Pupils plug sensors into a small controller and press its two keys. This part covers its board. The datum lies on the board's top face, midway between its sides and 1.5 mm ahead of its middle, x forward.

- The tray below has an outline of 96 × 87 mm with cut corners. Four tongues on its rim, 2 mm thick and as wide as the sockets above them, close the cover's openings under the front sockets at z = 6. They reach up to z = 3.35 and locate the cover.
- Board holes for 2.9 mm tapping screws from below: (−38, ±19), (18, ±30.5).
- Sockets on the board, each side: five, 12.4 × 4.9 mm, pitch 14.2, the middle one at x = −3.5.
- Front: a 19 × 9.5 mm connector in the middle; 9.9 × 4.9 mm sockets at y = ±27, z = 6; 7.4 × 4.9 mm sockets in the corners, also at z = 6.
- Rear: USB at y = −29; infrared window, 7 × 8 mm, at y = 28.5.
- Switch tops: (−16, ±9), z = 13.
- Lamp lenses for 4.5 mm holes in a 2 mm wall: front, y = ±32.3, z = 12.7.
- It takes toy bricks, 8 mm pitch and 4.8 mm studs, lets heat out, and lets sound in to a microphone.
- 2,000 a year.

So many openings and two springy keys in one skin point to a moulding. I choose ABS, 2 mm thick as the lamp lenses need, with 3° of draft.

The board goes in with its sockets soldered on, so every socket opening runs down to the rim. The cover drops over them with 0.2 mm of play, and the core forms the openings without slides. Only the lamp holes need one.

The keys are part of the roof. Slots free a tongue 10 mm wide, which is thinned to 1.2 mm at its root so that it bends there. A plunger under each ends 0.4 mm above its switch.

Five studs of 4.85 mm stand in a row at 8 mm pitch, slightly oversize so that bricks grip. The 17 vents, 4.8 mm wide, keep the same pitch. Slits let sound reach the microphone. Four posts press the board down and take the tapping screws.

CAD program (build123d, mm):

```python
"""Controller cover."""

import math
from build123d import *

BRICK = 8  # pitch of toy bricks
DRAFT = 1
TAPPING_PILOT = 2.4
CASE_WALL = 2
CASE_DRAFT = 3
CASE_EDGE = [(-49.5, 37.5), (-39.5, 43.5), (40, 43.5), (46.5, 36)]
CASE_ROOF = [(-50, 15.5), (-41.5, 21.9), (-7.5, 24.8), (41.5, 20.8), (47, 17.3)]  # x, z
CASE_GABLE = [(-45, 17.3), (0, 32.5), (45, 17.3)]  # y, z
SCOOP_EDGE, SCOOP_SLOPE = [(-60, 10), (31.5, 10), (49, 25)], 47
DISH_Z, DISH_DEPTH, DISH_FLOOR, DISH_RIM = 20.7, 4.5, [(11, 24.5), (50, 26)], [(2.5, 28.5), (50, 35)]
VENT_X, VENT_D, VENT_ROWS = 27.5, 4.8, (6, 5, 6)
STUD_X, STUD_BORE, STUD_TOP, STUDS = -36, 3, 24.6, 5
STUD_D, STUD_CHAMFER = 4.85, 0.2  # the 4.8 stud of toy bricks, with its grip
STUD_PAD = [(-41, 25.5), (-32, 18)]
KEY_X, KEY_W, KEY_Y, KEY_ROOT, KEY_SLOT, KEY_RISE = -16, 10, 4, 24, 1, 0.6
KEY_HINGE_Y, KEY_HINGE_T = 16, 1.2
KEY_SWITCH_Y, KEY_SWITCH_H, PLUNGER_D, PLUNGER_GAP = 9, 13, 2.4, 0.4
MIC_SLIT_X, MIC_SLIT_Y, MIC_SLIT_L = -28.5, 36, 8
LAMP_Y = 32.3
LAMP_Z = 12.7
LAMP_D = 4.5
CASE_SCREWS, CASE_BOSS_D, CASE_PILOT_L = [(-38, 19), (18, 30.5)], 5.8, 18.5
PORT_X, PORT_PITCH, PORTS = -3.5, 14.2, 5
FRONT_BUS_Y, FRONT_PORT_Z = 27, 6
HEADER_W = 19
HEADER_H = 9.5
USB_Y, USB_W, USB_H = -29, 8.4, 4.4  # mini-B in the rear wall
INFRARED_Y = 28.5
INFRARED_WINDOW = (7, 8)
NOTCH_PLAY = 0.2
BUS, SENSOR, MOTOR = (9.9, 4.9, 7, 3, 2.5), (12.4, 4.9, 7.9, 4, 2.5), (7.4, 4.9, 7, 2, 2.5)
LOW = (Align.CENTER, Align.CENTER, Align.MIN)


def both_sides(points):
    return [(x, side * y) for x, y in points for side in (1, -1)]


def mirrored_outline(edge):
    """A closed outline from its +y half, given from the rear to the front."""
    return [(x, -y) for x, y in edge] + edge[::-1]


def facing(at, out, across=None):
    """A place whose z points along out."""
    return Plane(at, x_dir=across, z_dir=out).location


def holes(rows):
    with BuildSketch() as sketch:
        for x, y, d in rows:
            with Locations((x, y)):
                Circle(d / 2)
    return sketch.sketch


THROUGH = 60


def case_plan(inset=0.0):
    with BuildSketch() as sketch:
        Polygon(*mirrored_outline(CASE_EDGE), align=None)
        if inset:
            offset(amount=-inset, kind=Kind.INTERSECTION)
    return sketch.sketch


def under(line, inset):
    """All that lies under a line of points from left to right, drawn in by inset."""
    with BuildSketch() as sketch:
        Polygon((-2 * THROUGH, -THROUGH), (2 * THROUGH, -THROUGH), *line[::-1], align=None)
        if inset:
            offset(amount=-inset, kind=Kind.INTERSECTION)
    return sketch.sketch


def roof_height(x):
    (x0, z0), (x1, z1) = next(pair for pair in zip(CASE_ROOF, CASE_ROOF[1:]) if x <= pair[1][0])
    return z0 + (z1 - z0) * (x - x0) / (x1 - x0)


def side_scoop(inset):
    """The long bevel above the +y sockets, which runs out before the front corner."""
    slope = math.radians(SCOOP_SLOPE)
    bevel = Plane((0, CASE_EDGE[1][1], SCOOP_EDGE[1][1] + 0.8), z_dir=(0, math.sin(slope), math.cos(slope))).offset(-inset)
    with BuildPart() as part:
        with BuildSketch(Plane.XZ):
            Polygon(*SCOOP_EDGE, (SCOOP_EDGE[-1][0], THROUGH), (SCOOP_EDGE[0][0], THROUGH), align=None)
            if inset:
                offset(amount=inset, kind=Kind.INTERSECTION)
        extrude(amount=-THROUGH)
        split(bisect_by=bevel, keep=Keep.TOP)
    return part.part


def case_form(inset=0.0):
    """The upper shell's skin; with an inset, the room inside it."""
    with BuildPart() as part:
        extrude(case_plan(inset), THROUGH / 2, taper=CASE_DRAFT)
        extrude(Plane.XZ * under(CASE_ROOF, inset), THROUGH, both=True, mode=Mode.INTERSECT)
        extrude(Plane.YZ * under(CASE_GABLE, inset), THROUGH, both=True, mode=Mode.INTERSECT)
        scoop = side_scoop(inset)
        add([scoop, scoop.mirror(Plane.XZ)], mode=Mode.SUBTRACT)
        for edge, z in ((DISH_FLOOR, DISH_Z), (DISH_RIM, DISH_Z + DISH_DEPTH)):
            with BuildSketch(Plane.XY.offset(z - inset)):
                Polygon(*mirrored_outline([(x - inset / 4, y + inset / 3) for x, y in edge]), align=None)
        loft(ruled=True, mode=Mode.SUBTRACT)
    return part.part


def wall_place(a, b, z, shift=0.0):
    """A place on the outside of the wall from a to b, facing outward, with y up."""
    along = (Vector(b) - Vector(a)).normalized()
    return facing((Vector(a) + Vector(b)) / 2 + along * shift + Vector(0, 0, z), along.cross(Vector(0, 0, 1)), along)


CASE_HALF_L, CASE_HALF_W = CASE_EDGE[-1][0], CASE_EDGE[1][1]
SIDE_PORTS = [facing((PORT_X + (k - (PORTS - 1) / 2) * PORT_PITCH, side * CASE_HALF_W, SENSOR[1] / 2), (0, side, 0), (-side, 0, 0))
              for side in (-1, 1) for k in range(PORTS)]
FRONT_PORTS = [facing((CASE_HALF_L, side * FRONT_BUS_Y, FRONT_PORT_Z), (1, 0, 0), (0, 1, 0)) for side in (-1, 1)]
CORNER_PORTS = [wall_place(*mirrored_outline(CASE_EDGE)[k:k + 2], FRONT_PORT_Z) for k in (2, 4)]
HEADER_PORT = facing((CASE_HALF_L + 1, 0, HEADER_H / 2), (1, 0, 0), (0, 1, 0))
USB_PORT = facing((CASE_EDGE[0][0], USB_Y, USB_H / 2), (-1, 0, 0), (0, -1, 0))
INFRARED_PORT = facing((CASE_EDGE[0][0], INFRARED_Y, INFRARED_WINDOW[1] / 2), (-1, 0, 0), (0, -1, 0))
RAISED_PORTS = [(place, BUS) for place in FRONT_PORTS] + [(place, MOTOR) for place in CORNER_PORTS]
CASE_PORTS = [(place, SENSOR) for place in SIDE_PORTS] + RAISED_PORTS + [
    (HEADER_PORT, (HEADER_W, HEADER_H)), (USB_PORT, (USB_W, USB_H)), (INFRARED_PORT, INFRARED_WINDOW)]
LAMP_X = CASE_HALF_L - LAMP_Z * math.tan(math.radians(CASE_DRAFT))
LAMPS = [facing((LAMP_X, side * LAMP_Y, LAMP_Z), (1, 0, 0), (0, 1, 0)) for side in (-1, 1)]
KEYS = both_sides([(KEY_X, KEY_SWITCH_Y)])
REAR_SLOPE = math.degrees(math.atan2(roof_height(KEY_X) - roof_height(STUD_X), KEY_X - STUD_X))
REAR_ROOF = Plane((STUD_X, 0, roof_height(STUD_X)), x_dir=(1, 0, 0), z_dir=(0, 0, 1)).rotated((0, -REAR_SLOPE, 0))


def port_notch(place, size):
    """A notch that is open toward the seam, so that the shell drops over the socket."""
    top = size[1] / 2 + NOTCH_PLAY
    height = place.position.Z + top + 1
    with BuildPart() as part:
        with BuildSketch(Plane(place).offset(1)):
            with Locations((0, top)):
                Trapezoid(size[0] + 2 * NOTCH_PLAY + 2 * height * math.tan(math.radians(DRAFT)), height, 90 - DRAFT, align=(Align.CENTER, Align.MAX))
        extrude(amount=-CASE_WALL - 2.5)
    return part.part


def key_outline(grow=0.0):
    with BuildSketch() as sketch:
        with Locations((KEY_X, KEY_Y - grow)):
            Rectangle(KEY_W + 2 * grow, KEY_ROOT - KEY_Y + grow, align=(Align.CENTER, Align.MIN))
        fillet(sketch.vertices().group_by(Axis.Y)[0], 2 + grow)
        mirror(about=Plane.XZ)
    return sketch.sketch


def key_reliefs():
    """Each key is thinned from beneath at its root, where it bends."""
    low, high = -CASE_WALL - 0.5, KEY_RISE - KEY_HINGE_T
    with BuildPart() as part:
        with BuildSketch(Plane(REAR_ROOF.origin, x_dir=(0, 1, 0), z_dir=REAR_ROOF.x_dir)):
            Polygon((KEY_HINGE_Y - 2, low), (KEY_ROOT, low), (KEY_ROOT - 0.7, high), (KEY_HINGE_Y, high), align=None)
            mirror(about=Plane.YZ)
        extrude(amount=THROUGH)
        extrude(key_outline(), THROUGH, dir=(0, 0, 1), mode=Mode.INTERSECT)
    return part.part


def case_slots():
    """The slots that free the two keys, and the microphone slits."""
    with BuildSketch() as sketch:
        add(key_outline(KEY_SLOT))
        add(key_outline(), mode=Mode.SUBTRACT)
        with Locations(*both_sides([(KEY_X + (KEY_W + KEY_SLOT) / 2, KEY_ROOT + 5)])):
            Rectangle(KEY_SLOT, 12)
        with Locations(*both_sides([(MIC_SLIT_X, MIC_SLIT_Y - 1)])):
            Rectangle(KEY_SLOT, MIC_SLIT_L - 2)
    return sketch.sketch


vents = [(VENT_X + (row - 1) * BRICK, (k - (count - 1) / 2) * BRICK, VENT_D) for row, count in enumerate(VENT_ROWS) for k in range(count)]
studs = [(STUD_X, (k - (STUDS - 1) / 2) * BRICK) for k in range(STUDS)]
over = Plane.XY.offset(THROUGH / 2)
with BuildPart() as part:
    add(case_form())
    add(case_form(CASE_WALL), mode=Mode.SUBTRACT)
    # Two keys spring in the roof, and plungers reach down to their switches
    with BuildPart():
        extrude(Plane.XY.offset(DISH_Z) * key_outline(), 10)
        split(bisect_by=REAR_ROOF.offset(KEY_RISE), keep=Keep.BOTTOM)
        split(bisect_by=REAR_ROOF.offset(-0.5), keep=Keep.TOP)
    add(key_reliefs(), mode=Mode.SUBTRACT)
    with Locations(*[(x, y, KEY_SWITCH_H + PLUNGER_GAP) for x, y in KEYS]):
        Cone(PLUNGER_D / 2 - 0.15, PLUNGER_D / 2, roof_height(KEY_X) - KEY_SWITCH_H - 1, align=LOW)
    extrude(over * case_slots(), KEY_SWITCH_H + 1 - THROUGH / 2, mode=Mode.SUBTRACT)
    # Studs and holes for toy bricks
    with BuildSketch(REAR_ROOF):
        with Locations((-STUD_X, 0)):
            Polygon(*mirrored_outline([(x, y + 1.4) for x, y in STUD_PAD[:1]] + [(x + 1, y + 0.6) for x, y in STUD_PAD[1:]]), align=None)
            Polygon(*mirrored_outline(STUD_PAD), align=None, mode=Mode.SUBTRACT)
    extrude(amount=0.6, dir=(0, 0, 1), both=True, mode=Mode.SUBTRACT)
    extrude(Plane.XY.offset(STUD_TOP) * holes([(*p, STUD_D) for p in studs]), roof_height(STUD_X) - 0.5 - STUD_TOP)
    chamfer(part.edges(Select.LAST).filter_by(GeomType.CIRCLE).group_by(Axis.Z)[-1], STUD_CHAMFER)
    extrude(Plane.XY.offset(STUD_TOP) * holes([(*p, STUD_BORE) for p in studs]), roof_height(STUD_X) - STUD_TOP, mode=Mode.SUBTRACT)
    extrude(over * holes(vents), DISH_Z - CASE_WALL - 0.5 - THROUGH / 2, mode=Mode.SUBTRACT)
    # Bosses clamp the board
    for x, y in both_sides(CASE_SCREWS):
        height = roof_height(x) - 1.6
        with Locations((x, y, 0)):
            Cone(CASE_BOSS_D / 2 - 0.2, CASE_BOSS_D / 2, height, align=LOW)
            Cone(TAPPING_PILOT / 2 + 0.03, TAPPING_PILOT / 2 - 0.17, CASE_PILOT_L, align=LOW, mode=Mode.SUBTRACT)
    add([port_notch(*port) for port in CASE_PORTS], mode=Mode.SUBTRACT)
    with Locations(*LAMPS):
        Cylinder(LAMP_D / 2, 2 * CASE_WALL + 1, mode=Mode.SUBTRACT)

result = part.part
```
